Inside the hollow pole of a 24 kV breaker, the moving contact is pushed by an earthed mechanism, and this rod must pass on the force while insulating one from the other. Its end faces are 197 mm apart: a live steel stud enters the top and an earthed steel plunger the bottom, each with a knurled head 20 mm in diameter behind a 14 mm neck, reaching 25 mm deep in all, and just below the bottom face lie the plunger's flange, 40 mm in diameter and 6 mm thick, and a coil spring of 37 mm diameter and 62 mm length. It carries 2000 N in compression, is pulled down each time the breaker opens, and passes on 15 N m once, as the stud is screwed in. It moves 13 mm in a smooth bore at least 100 mm wide, 10,000 times, in air that may be damp, so about 550 mm of surface path is wanted; the yearly need is 1800. Two live screw heads hang in the bore, 33 mm from the rod's axis and, with the contacts open, 2 mm above its top face; the rod rises past them.

With only 197 mm between the metal ends, a plain rod would give a third of the surface path asked for. Epoxy gelled under pressure round both steel heads can be given any outline, and the resin that fills their necks locks them in, and their knurls keep them from turning.

Twelve ribs of 56 mm diameter at 16 mm pitch add about 270 mm, and pass the screw heads with 5 mm to spare. A skirt hangs 50 mm down over the earthed flange and spring, so a current that creeps over the surface has to go down its outside and up its inside. Together they give about 580 mm. A spark can leap from the skirt's rim to the spring, 3.5 mm from the bore, and leave out the inside: against flashover only about 530 mm of that surface count, and 240 mm of air. That is 20 mm short of the surface wanted in damp air, so the rod needs fourteen ribs at 13.5 mm pitch in place of the twelve: two more on the waist add 25 mm each, which makes about 580 mm without the skirt's inside.

The skirt's bore widens from 42 to 44 mm, which clears the 40 mm flange and lets the mould's slide out. It ends well above the spring's lower end.

The core is 34 mm thick round the heads and 26 mm between them. There, 2000 N on 531 mm² is under 4 MPa, and the 15 N m make under 5 MPa of shear.

The part in build123d (millimetres):

```python
"""Drive rod."""

from math import asin, atan2, cos, degrees, dist, radians, sin
from build123d import *

def polar(centre, radius, angle):
    return (centre[0] + radius * cos(radians(angle)), centre[1] + radius * sin(radians(angle)))


def heading(start, end):
    return degrees(atan2(end[1] - start[1], end[0] - start[0]))


ZERO = (0, 0)
SIDES = (-1, 1)
ROD_SHED = (2.5, 2.5, 1.5, -1.5)
ROD_LOW = 302
ROD_TOP = 499
ROD_CORE = 17
ROD_WAIST = 13
ROD_SOCKET = 25
KNURL_D = 20
KNURL_START = 13
ROD_RIBS = [(14 + 16 * k, 28) for k in range(12)]
ROD_SKIRT = (22, 26, 50)  # inner and outer radius, length: with it over the earthed flange and spring there are 580 of creepage and, with the contacts closed, 240 of air from the live screw heads


def outline(points, plane=Plane.XY):
    """A polygon; a third number in a point rounds that corner, or chamfers it if negative."""
    with BuildSketch() as sketch:
        turning = sum(a[0] * b[1] - a[1] * b[0] for a, b in zip(points, [*points[1:], points[0]]))
        Polygon(*[p[:2] for p in points][::1 if turning > 0 else -1], align=None)
        for edge in sorted({p[2] for p in points if p[2:]} - {0}):
            eased = [v for v in sketch.vertices() if any(p[2:] == (edge,) and dist(p[:2], (v.X, v.Y)) < 1e-4 for p in points)]
            fillet(eased, edge) if edge > 0 else chamfer(eased, -edge)
    return plane * sketch.sketch


def contour(points):
    """Half the section of a round piece, as (radius, z)."""
    return outline(points, Plane.XZ)


def shed_rim(low, high, centre, radius):
    """The corner in which a shed's flanks meet, rounded about that centre."""
    under, over = (heading(root, centre) + s * degrees(asin(radius / dist(root, centre))) for root, s in zip((low, high), SIDES))
    return (*polar(centre, radius / sin(radians(under - over) / 2), (under + over) / 2), radius)


def sheds(core, rows, under, over, rim, blend):
    """The points of a row of sheds, each (z, radius); core is a radius, or one for each stretch between sheds."""
    cores, points = core if isinstance(core, list) else [core] * (len(rows) + 1), []
    for (z, r), below, above in zip(rows, cores, cores[1:]):
        low, high = (below, z - under), (above, z + over)
        points += [(*low, blend), shed_rim(low, high, (r - rim, z), rim), (*high, blend)]
    return points


CUT = dict(mode=Mode.SUBTRACT)
ROD_ANCHOR = [(KNURL_D / 2 - 3, 0), (KNURL_D / 2 - 3, KNURL_START - 3), (KNURL_D / 2, KNURL_START), (KNURL_D / 2, ROD_SOCKET, 3), (0, ROD_SOCKET)]

length, (inner, outer, skirt) = ROD_TOP - ROD_LOW, ROD_SKIRT
cores = [ROD_CORE] * 2 + [ROD_WAIST] * (len(ROD_RIBS) - 4) + [ROD_CORE] * 3
with BuildPart() as rod:
    revolve(contour([ZERO, (inner - 1, 0), (inner, -skirt, 1.5), (outer, -skirt, 1.5), (outer, 5, 3), (ROD_CORE, 5), *sheds(cores, ROD_RIBS, *ROD_SHED),
                     (ROD_CORE, length), (0, length)]))
    revolve(contour([ZERO, *ROD_ANCHOR]), **CUT)
    revolve(contour([(r, length - z, *edge) for r, z, *edge in [ZERO, *ROD_ANCHOR]]), **CUT)

result = rod.part
```
